We need the frame of a small screw-driven slider, 500,000 a year. Datum: the screw axis and the inner face of the motor-end wall. The 8 mm steel motor is welded to that wall's outside, and its 3.25 mm plastic nose is pressed in on the axis. The inner face of the far wall is at 31 mm; a 2.65 mm plastic bearing is pressed in there. A guide rod lies parallel, 2.9 mm to one side, with a 1.2 mm spigot at the motor end and a 1.6 mm knurl at the far end. The nut sweeps 2.1 mm above and below the axis. The host's pad is 3.1 mm below the axis. Its holes lie 5 mm off the axis, away from the rod, centred at 14.5 mm: two M2 screws 19.5 mm apart and two 1.4 mm locating holes 13.5 mm apart. Loads: 3 N along the axis, spreading the walls, and 5 N downward on the motor's end, 8.6 mm behind the datum. Dry surroundings.

One folded strip gives both walls and the mounting flange without a joint. I stamp it from 0.6 mm galvanised steel. With its underside on the pad, the base's top is 2.5 mm below the axis and clears the nut by 0.4 mm, or by 0.3 mm over a rib 0.1 mm high that stiffens the base under the screw.

The load on the motor's end sets the thickness: 5 N at 8.3 mm from the middle of the ear is 41 N mm, which puts about 95 MPa into a foot 7.4 mm wide. The 3 N spreading load gives only 25 MPa at the base's narrowest place.

The four seats must line up across 31 mm, so they are pierced after folding: 3.2 and 2.6 mm for the press fits of the mouldings, 1.25 mm for the spigot to slip in, and 1.55 mm to grip the knurl. The far ear has a rounded lobe to surround the rod's seat. The M2 holes are 2.2 mm.

CAD program (FreeCAD, mm):

```python
"""Bracket."""

import math
import FreeCAD as App
import Part
from FreeCAD import Vector

SPAN = 31  # between the ears
ROD_Y = 2.9  # guide rod, beside the screw
PRESS = 0.05  # interference in the pierced seats: of the rod's knurl and of the mouldings
SHEET = 0.6  # the ears bear 5 N on the motor's end: the host shields the slider, and it is handled by its flange
BEND_R = 0.5
CORNER_R = 0.3
BASE_DROP = 2.5  # axis to the top of the base
MOTOR_EAR_R = 4.2
EAR_FOOT_Z = BEND_R - BASE_DROP  # where the bends end
MOTOR_FOOT = math.sqrt(MOTOR_EAR_R**2 - EAR_FOOT_Z**2)  # half width of the motor ear at its bend
TIP_NEAR, TIP_FAR, TIP_TOP, TIP_R = -3.9, 2.8, 2.5, 0.8  # far ear: its edges at the bend, its top and its corner
LOBE_Y, LOBE_R = 4.15, 2.2  # the lobe that carries the rod
LOBE_FOOT, LOBE_KNEE, KNEE_R = -1.8, -0.8, 1.2  # its underside
FLANGE_FROM, FLANGE_TO, FLANGE_Y, FLANGE_R = 0.85, 27.6, -6.9, 1.2
CUTOUT_FROM, CUTOUT_TO, CUTOUT_Y = 2.5, 29.2, 1.7  # long notch under the rod
HOLE_MID, HOLE_Y = 14.5, -5
SCREW_HOLE_D, SCREW_HOLE_PITCH = 2.2, 19.5  # clearance for the host's M2 screws (ISO 273 fine)
DOWEL_HOLE_D, DOWEL_HOLE_PITCH = 1.4, 13.5
NICK_PITCH, NICK_W, NICK_DEPTH = 15.6, 0.9, 0.25  # mismatch notches at the ends of the carrier
RIB_X, RIB_L, RIB_W, RIB_H, RIB_R = 16.1, 23.5, 1.6, 0.1, 0.5  # flat top of the stiffening rib
BUTT_D = 1.6  # knurled, in the far ear; the running length passes that ear freely
SPIGOT_D, SPIGOT_PLAY = 1.2, 0.05  # in the motor ear, up to its shoulder
PIVOT_D = 2.6
BUSH_D = 3.2


def rounded(corners):
    """A face through corners (x, y) or (x, y, radius)."""
    points = [Vector(c[0], c[1], 0) for c in corners]
    turns = []
    for i, c in enumerate(corners):
        corner = points[i]
        if len(c) == 2:
            turns.append((corner, corner, None))
            continue
        radius = c[2]
        back = (points[i - 1] - corner).normalize()
        ahead = (points[(i + 1) % len(points)] - corner).normalize()
        half = back.getAngle(ahead) / 2
        reach = radius / math.tan(half)
        start, end = corner + back * reach, corner + ahead * reach
        middle = corner + (back + ahead).normalize() * (radius / math.sin(half) - radius)
        turns.append((start, end, Part.Arc(start, middle, end).toShape()))
    edges = []
    for i, (start, end, arc) in enumerate(turns):
        edges.append(Part.LineSegment(turns[i - 1][1], start).toShape())
        if arc:
            edges.append(arc)
    return Part.Face(Part.Wire(edges))


def flange_edge():
    """Near edge of the base in four runs: from the motor ear's bend, the two notches, on to the far ear's bend."""
    nicks = [[(x - NICK_W / 2, FLANGE_Y), (x, FLANGE_Y + NICK_DEPTH, NICK_W / 2), (x + NICK_W / 2, FLANGE_Y)]
             for x in (HOLE_MID - NICK_PITCH / 2, HOLE_MID + NICK_PITCH / 2)]
    return [[(BEND_R, -MOTOR_FOOT), (FLANGE_FROM, -MOTOR_FOOT, CORNER_R), (FLANGE_FROM, FLANGE_Y, FLANGE_R)], *nicks,
            [(FLANGE_TO, FLANGE_Y, FLANGE_R), (FLANGE_TO, TIP_NEAR, SHEET), (SPAN - BEND_R, TIP_NEAR)]]


def cutout_edge():
    """Far edge of the base in two runs: from the far ear's bend into the cutout, and out of it to the motor ear's bend."""
    return [[(SPAN - BEND_R, TIP_FAR), (CUTOUT_TO, TIP_FAR, CORNER_R), (CUTOUT_TO, CUTOUT_Y, CORNER_R)],
            [(CUTOUT_FROM, CUTOUT_Y, CORNER_R), (CUTOUT_FROM, MOTOR_FOOT, CORNER_R), (BEND_R, MOTOR_FOOT)]]


def tip_ear():
    """Outline (y, z) of the far ear above its bend."""
    return [(TIP_NEAR, EAR_FOOT_Z), (TIP_NEAR, TIP_TOP, TIP_R), (LOBE_Y, TIP_TOP, LOBE_R), (LOBE_Y, LOBE_KNEE, KNEE_R), (TIP_FAR, LOBE_FOOT, CORNER_R), (TIP_FAR, EAR_FOOT_Z)]


def flange_holes():
    """Diameter, x and y of the flange's four holes."""
    return [(d, HOLE_MID + side * pitch / 2, HOLE_Y) for d, pitch in ((SCREW_HOLE_D, SCREW_HOLE_PITCH), (DOWEL_HOLE_D, DOWEL_HOLE_PITCH)) for side in (-1, 1)]


def seats():
    """Diameter, x and y of the ears' four holes: for bush, pivot cup, and the rod's spigot and butt."""
    return [(BUSH_D, -SHEET, 0), (PIVOT_D, SPAN, 0), (SPIGOT_D + SPIGOT_PLAY, -SHEET, ROD_Y), (BUTT_D - PRESS, SPAN, ROD_Y)]


def rib(level):
    sections = []
    for grow, z in ((RIB_H, level), (0, level + RIB_H)):
        x, y, radius = RIB_L / 2 + grow, RIB_W / 2 + grow, RIB_R + grow
        outline = rounded([(-x, -y, radius), (x, -y, radius), (x, y, radius), (-x, y, radius)])
        sections.append(outline.OuterWire.translated(Vector(RIB_X, 0, z)))
    return Part.makeLoft(sections, True, True)


underside = -BASE_DROP - SHEET
base = rounded(sum(flange_edge() + cutout_edge(), [])).translated(Vector(0, 0, underside))
base = base.extrude(Vector(0, 0, SHEET))
holes = [Part.makeCylinder(d / 2, SHEET, Vector(x, y, underside)) for d, x, y in flange_holes()]

# The rib is embossed: it stands on top and is hollow underneath.
bracket = base.fuse(rib(-BASE_DROP)).cut(rib(underside))

bends = []
for x, near, far, way in ((BEND_R, -MOTOR_FOOT, MOTOR_FOOT, 1), (SPAN - BEND_R, TIP_NEAR, TIP_FAR, -1)):
    section = Part.Face(Part.makePolygon([
        Vector(x, near, underside), Vector(x, far, underside),
        Vector(x, far, -BASE_DROP), Vector(x, near, -BASE_DROP),
        Vector(x, near, underside)]))
    bends.append(section.revolve(Vector(x, 0, EAR_FOOT_Z), Vector(0, way, 0), 90))

foot_near = Vector(-SHEET, -MOTOR_FOOT, EAR_FOOT_Z)
foot_far = Vector(-SHEET, MOTOR_FOOT, EAR_FOOT_Z)
motor_ear = Part.Face(Part.Wire([
    Part.Arc(foot_near, Vector(-SHEET, 0, MOTOR_EAR_R), foot_far).toShape(),
    Part.LineSegment(foot_far, foot_near).toShape()])).extrude(Vector(SHEET, 0, 0))

# x to y, y to z
upright = App.Placement(Vector(SPAN, 0, 0), App.Rotation(Vector(1, 1, 1), 120))
far_ear = rounded(tip_ear()).transformed(upright.toMatrix()).extrude(Vector(SHEET, 0, 0))

for size, x, y in seats():
    holes.append(Part.makeCylinder(size / 2, SHEET, Vector(x, y, 0), Vector(1, 0, 0)))

bracket = bracket.fuse(bends + [motor_ear, far_ear]).removeSplitter()
result = bracket.cut(holes).removeSplitter()
Part.show(result)
```
